Cheese wire stretches, and spare wires vary in length, so the slicer's user must be able to wind the wire tight by tilting the handle. Please design the piece that does the winding.

All sizes are from the axis of the 6 mm round leg that it turns and slides on. The handle's M5 stud screws in radially until its tip bears on the leg, 2.6 mm from the axis. The handle's face is then 10 mm out, and the wire's end loop needs at least 1 mm of bare stud in front of it. From that loop two 0.4 mm strands run side by side round the piece and leave it square to the leg. They must not slip off sideways.

Ten degrees of tilt should take up at least 1 mm of wire. The wire pulls up to 160 N, and the stud's thrust may reach 2400 N. The leg ends 5 mm beyond the wire. The piece meets wet food and is washed by hand. Quantity: 20,000 a year.

A plain ring does the job, and it can be turned and parted from bar in one chucking. Stainless 303 cuts freely on the lathe and stands hand washing, though salt pits it sooner than 304.

The channel's floor is 14 mm across, so the wire winds at a radius of 7.2 mm: 1.26 mm for ten degrees. The channel is an R1.5 groove, about 2.8 mm wide at the rim. It holds both strands side by side and has no sharp corner at its floor.

The outside is 16 mm, which leaves 2 mm of bare stud before the handle. The 6.1 mm bore slides on the leg with little play.

The M5 thread is cross-drilled through one wall, right through the channel. Nearly 4 mm of it engages, and 2400 N shears it at about 2400 / (π x 4.1 x 3.9) = 48 MPa. A width of 7 mm leaves 1 mm of metal on each side of the thread. The rims have 0.5 mm chamfers, and tumbling and polishing smooth the edges that the wire touches.

The part in CadQuery (millimetres):

```python
"""Ring."""

import cadquery as cq

RING_D, RING_CHAMFER = 16, 0.5
RING_BORE = 6.1  # slides on the rod
RING_W = 7
DRUM_D, CHANNEL_R = 14, 1.5  # the channel's floor and section
STUD_D = 5

ring = (
    cq.Workplane("XY")
    .circle(RING_D / 2)
    .circle(RING_BORE / 2)
    .extrude(RING_W / 2, both=True)
    .faces("|Z")
    .edges(cq.selectors.RadiusNthSelector(-1))
    .chamfer(RING_CHAMFER)
)

channel = (
    cq.Workplane("XZ")
    .moveTo(DRUM_D / 2 + CHANNEL_R, 0)
    .circle(CHANNEL_R)
    .revolve(360, (0, 0, 0), (0, 1, 0))
)

# tapped M5 for the stud
stud_hole = cq.Workplane("YZ").circle(STUD_D / 2).extrude(RING_D / 2)

result = ring.cut(channel).cut(stud_hole)
```
